- This wing section joins a drone's left tail boom to the wing.
- Datum: the wing's root leading edge for distances back, its root trailing edge for heights.
- Wing panels are glued on both sides, 31 mm apart. Their section here is 221 mm long and 11% thick, with its nose 4 mm back and 13 mm up, and its tail 1 mm up. On top, both panels carry on the flanks of this section's hump, which run out about 5 mm beyond the seams.
- Ahead, a flat face at 68 mm back meets the next section, with a cable opening 20 mm wide, from 8 to 24.5 mm up.
- The boom is a 10 x 10 mm carbon tube, glued in midway between the panels. Its centre is 11 mm up, and its front end 165 mm back.
- An 8 mm spar crosses at 138 mm back, 12.5 mm up.
- All leads come from the inner panel, through a window in its end rib from 56 to 130 mm back; the outer panel has the same window. The rear motor's and the elevator servo's leads turn back into the boom, the front motor's and the tilt servo's go ahead through the opening into the arm root, and the outer wing's two leads cross to the outer panel.
- Loads on the boom: 13.9 N upward at 328 mm back, or 3 N either way at 565 mm.
- 60 a year; outdoors, -20 to 40 °C.

The boom wants a long grip, but the wing ends soon behind its front end. So the socket runs on past the trailing edge to 249 mm back, which makes it 84 mm long. The rotor's 13.9 N then loads its front end with only 13.9 x 79/84 = 13 N.

The socket is 10.2 mm square, with walls that thin to 1.6 mm at its tail end. A pocket above and below the boom's middle leaves a full seat at each end.

Both end ribs have a window from 73 to 130 mm back, which lets the leads in from the inner panel and the outer wing's leads out again. The boom's leads must cross the spar. A duct 8.4 mm wide takes them over its sleeve, with nearly 6 mm of height, and down into the boom. Duct and socket need more height than the wing has, so a smooth hump covers them.

Skins are 1 mm and end ribs 0.9 mm. The piece is PA12, printed in powder, as no mould could release its crossing passages. It stands on its inner rib, so that the layers run along the socket.

The part in CadQuery (millimetres):

```python
"""Saddle left."""

import math
import cadquery as cq

EDGE = 0.9                       # thickness of the trailing edges
WING_ROOT = (103, 0, -228, 13, 0, 0.11, 0.03)
WING_END = (527, -24, -213, 12.5, 5, 0.11, 0.03)
BOOM_Y, SADDLE_HALF = 181, 15.5
PANEL_Y = 362
SADDLE_X = -68                   # seam between arm root and saddle
BOOM_Z = 11
HUMP = [(-86, 6, 1.5, 25), (-98, 19, 3, 26.6), (-118, 28, 4, 26), (-145, 31, 5, 24.6), (-175, 27, 6, 22.8),
        (-200, 19, 6.5, 21.2), (-221, 14.5, 6.8, 19.8)]


def between(a, b, where):
    """The station at `where` on straight lines through stations a and b."""
    return tuple(p + (q - p) * (where - a[0]) / (b[0] - a[0]) for p, q in zip(a, b))


def wing_at(y):
    return between(WING_ROOT, WING_END, y)


def foil_point(station, u, side, wall=0):
    """A point of a section with NACA four-digit thickness and a camber line of its own, u squared along its chord, above (1) or below (-1), `wall` under the skin."""
    y, nose, tail, nose_z, tail_z, thick, camber = station

    def outer(v):
        s, chord = v * v, nose - tail
        half = 5 * thick * chord * (0.2969 * v - 0.126 * s - 0.3516 * s ** 2 + 0.2843 * s ** 3 - 0.1036 * s ** 4) + EDGE / 2 * s
        return cq.Vector(nose - s * chord, y, nose_z + (tail_z - nose_z) * s + camber * chord * 4 * s * (1 - s) * (1.2 - 0.4 * s) + side * half)

    along = (outer(u + 0.001) - outer(u - 0.001)).normalized()
    return outer(u) + cq.Vector(-along.z, 0, along.x) * (wall * side)


def foil_z(station, x, side):
    return foil_point(station, math.sqrt((station[1] - x) / (station[1] - station[2])), side).z


def wing_z(x, y, side):
    return foil_z(wing_at(y), x, side)


def foil_points(station, side, wall=0, count=9):
    """Points from nose to tail; a room starts where its two sides part, and ends where it is 0.8 high."""
    def high(u):
        return foil_point(station, u, 1, wall).z - foil_point(station, u, -1, wall).z

    first, last = 0, 1
    while wall and high(first + 0.002) < 0:
        first += 0.002
    while wall and high(last) < 0.8:
        last -= 0.002
    nose = (foil_point(station, first, 1, wall) + foil_point(station, first, -1, wall)) * 0.5
    return [nose, *(foil_point(station, first + (last - first) * k / (count - 1), side, wall) for k in range(1, count))]


def foil(station, wall=0):
    upper, lower = (foil_points(station, side, wall) for side in (1, -1))
    curves = [cq.Edge.makeSpline(points, parameters=list(range(len(points)))) for points in (upper, lower)]
    return cq.Wire.assembleEdges([*curves, cq.Edge.makeLine(upper[-1], lower[-1])])


def wing(y0, y1, wall=0):
    return cq.Workplane(obj=cq.Solid.makeLoft([foil(wing_at(y), wall) for y in (y0, y1)], True))


def hump(wall=0):
    """The ridge over the boom's socket, with flanks that run out into the wing's upper skin; or the room `wall` under it."""
    sections = []
    for x, foot, ridge, top in HUMP[1:-1] if wall else HUMP:
        ridge, top = ridge - wall, top - wall
        flanks = []
        for side in (-1, 1):
            z = wing_z(x, BOOM_Y + side * foot, 1) - 1 - 1.2 * wall
            flanks.append(cq.Edge.makeBezier([
                cq.Vector(x, BOOM_Y + side * foot, z),
                cq.Vector(x, BOOM_Y + side * (ridge + 2), z + 1.4),
                cq.Vector(x, BOOM_Y + side * (ridge + 2), top),
                cq.Vector(x, BOOM_Y + side * ridge / 2, top),
            ]))
        right, left = flanks
        sections.append(cq.Wire.assembleEdges([
            right, cq.Edge.makeLine(right.endPoint(), left.endPoint()),
            left, cq.Edge.makeLine(left.startPoint(), right.startPoint()),
        ]))
    return cq.Workplane(obj=cq.Solid.makeLoft(sections))


FAR = 700                        # beyond every piece


def block(x=(-FAR, FAR), y=(-FAR, FAR), z=(-FAR, FAR)):
    size = [max(r) - min(r) for r in (x, y, z)]
    return cq.Workplane("XY", origin=(min(x), min(y), min(z))).box(*size, centered=False)


def about(middle, width):
    return middle - width / 2, middle + width / 2


PUSH, SLIDE = 0.2, 0.3           # play of printed seats that are glued, and that slide or turn
RIB = 0.9
FRAME = 3
RIGID_WALL = 1                   # saddles and arm roots
REAR_SPAR = (-138, 12.5, 8)      # x, z, diameter
MID_BAY = (-56, -130)
CABLE_WINDOW = (20, (8, 24.5))   # between saddle and arm root: width, bottom and top
BOOM = 10
BOOM_X = (-165, -545)
SADDLE_END, BOOM_SOCKET = -249, BOOM + PUSH + 2 * 1.6
SADDLE_TAIL = [(-212, 21, 20, 3), (-224, 20, 19.4, 1.6), (SADDLE_END, BOOM_SOCKET, 17.7, 4.3)]     # x, width below, top, bottom
SADDLE_DUCT = [(-100, 8), (-100, 24.2), (-142, 23.3), (BOOM_X[0], 21.6), (BOOM_X[0], 8)]           # leads the cables over the spar
SADDLE_POCKET = [(-176, 5), (-176, 21), (-221, 18.2), (-221, 3.6)]     # between the boom's two seats


def channel(points):
    """A room over the boom's axis, 8.4 wide, from its outline seen from the side."""
    return cq.Workplane("XZ", origin=(0, BOOM_Y, 0)).polyline(points).close().extrude(4.2, both=True)


def bay(stations, front, back, inset=FRAME):
    """A window through ribs and frames."""
    wires = []
    for station in stations:
        xs = [front + (back - front) * k / 3 for k in range(4)]
        upper, lower = ([cq.Vector(x, station[0], foil_z(station, x, side) - side * inset) for x in xs] for side in (1, -1))
        wires.append(cq.Wire.assembleEdges([
            cq.Edge.makeSpline(upper, parameters=[0, 1, 2, 3]), cq.Edge.makeLine(upper[-1], lower[-1]),
            cq.Edge.makeSpline(lower[::-1], parameters=[0, 1, 2, 3]), cq.Edge.makeLine(lower[0], upper[0]),
        ]))
    return cq.Workplane(obj=cq.Solid.makeLoft(wires, True))


def cable_window():
    wide, high = CABLE_WINDOW
    return block(about(SADDLE_X, 4), about(BOOM_Y, wide), high)


def boom_bore():
    """The socket of the square boom, with a lead-in."""
    side = BOOM + PUSH
    return (
        cq.Workplane("YZ", origin=(SADDLE_END, BOOM_Y, BOOM_Z))
        .rect(side + 0.8, side + 0.8)
        .workplane(offset=0.4).rect(side, side)
        .workplane(offset=BOOM_X[0] - SADDLE_END - 0.4).rect(side, side)
        .loft(ruled=True)
    )


def spar_bore(y0, y1):
    """The rear spar's hole, with a chamfer at the mouth."""
    x, z, d = REAR_SPAR
    r, depth = (d + SLIDE) / 2, y1 - y0
    return (
        cq.Workplane("XY", origin=(x, y0, z))
        .polyline([(0, 0), (r + 0.4, 0), (r, 0.4), (r, depth), (0, depth)]).close()
        .revolve(360, (0, 0, 0), (0, 1, 0))
    )


def make_saddle_left():
    y0, y1 = about(BOOM_Y, 2 * SADDLE_HALF)

    # the socket's tapering end behind the trailing edge
    horn = cq.Solid.makeLoft([
        cq.Wire.makePolygon([
            cq.Vector(x, BOOM_Y + wide / 2, bottom), cq.Vector(x, BOOM_Y + BOOM_SOCKET / 2, top),
            cq.Vector(x, BOOM_Y - BOOM_SOCKET / 2, top), cq.Vector(x, BOOM_Y - wide / 2, bottom),
        ], close=True)
        for x, wide, top, bottom in SADDLE_TAIL
    ], True)

    flanks = hump(RIGID_WALL).intersect(block(y=(y0 + RIB + 0.1, y1 - RIB - 0.1)))
    x, z, d = REAR_SPAR
    spar_seat = cq.Workplane("XZ", origin=(x, y1, z)).circle((d + SLIDE + 1.8) / 2).extrude(y1 - y0)
    room = (
        wing(y0 + RIB, y1 - RIB, RIGID_WALL)
        .union(channel(SADDLE_DUCT))
        .union(flanks)
        .cut(block((SADDLE_X - RIGID_WALL, FAR)))
        .cut(block((BOOM_X[0], -FAR), about(BOOM_Y, BOOM_SOCKET)))
        .cut(spar_seat)
    )

    return (
        wing(WING_ROOT[0], PANEL_Y)
        .union(hump())
        .union(cq.Workplane(obj=horn))
        .intersect(block((-FAR, SADDLE_X), (y0, y1)))
        .cut(room)
        .cut(bay([wing_at(y0 - 1), wing_at(y1 + 1)], SADDLE_X - 5, MID_BAY[1]))
        .cut(cable_window())
        .cut(boom_bore())
        .cut(channel(SADDLE_POCKET))
        .cut(spar_bore(y0, y1))
    )


result = make_saddle_left()
```
